Each main girder of a welded cart frame is a hollow box that ends under the deck's end beam. A piece is needed to close the box and carry the end beam's load into the girder's webs.

Heights are measured down from the end beam's underside.

- The girder's top flange is 16 mm thick and touches that underside.
- Two webs, each 8 mm thick, stand below the flange with their outer faces 140 mm apart. At the girder's end they reach from 16 to 98 mm down.
- The sloping bottom flange starts at 98 mm.
- The beam's underside reaches 50 mm beyond the girder's end.
- A load foot on the deck's end can press down with 74 kN.
- The box is welded shut, and its air must be able to escape.
- The frame is painted and used indoors. Eighty pieces a year.

A flat plate across the girder's end does both jobs. I laser cut it from 10 mm S355, 160 mm wide, so that it stands 10 mm beyond each web's outer face, and 97 mm high. Its top edge meets the end beam's underside, and its lower edge stops 1 mm above the bottom flange, so it can't foul the flange when it is fitted.

The load enters at the top edge and leaves through the upright welds to the two webs, each 81 mm long. With a throat of 5.6 mm, 74 kN gives 74,000 / (2 × 81 × 5.6) = 82 MPa in shear. A plate of 140 mm would have no place for these fillets: its edges would be flush with the webs' outer faces, and the inside can't be reached once the box is closed. The width of 160 mm leaves a 10 mm shoulder outside each web for the fillet's 8 mm leg. Ten millimetres is a little more than the webs, so the plate isn't the thinner side of the joint.

A 10 mm hole, 60 mm below the top edge, lets out the air that the last welds heat. It is cut with the outline and costs nothing extra.

The model, in CadQuery:

```python
"""Girder cap."""

import math
import cadquery as cq

GIRDER_W = 160
GIRDER_H = 400
FLANGE_T = 16
PLATE_T = 10
GIRDER_END, GIRDER_KNEE, GIRDER_RISE = 3446, 2660, 20  # the ends rise at 20 degrees
WEB_H = GIRDER_H - 2 * FLANGE_T
WEB_RISE = (GIRDER_END - GIRDER_KNEE) * math.tan(math.radians(GIRDER_RISE))
CAP_H = round(WEB_H - WEB_RISE) + FLANGE_T - 1

cap = (
    cq.Workplane("XY")
    .moveTo(0, -CAP_H / 2)
    .rect(GIRDER_W, CAP_H)  # 10 beyond each web, for the fillets
    .moveTo(0, -60)
    .circle(PLATE_T / 2)  # vent
    .extrude(PLATE_T)
)

result = cap
```
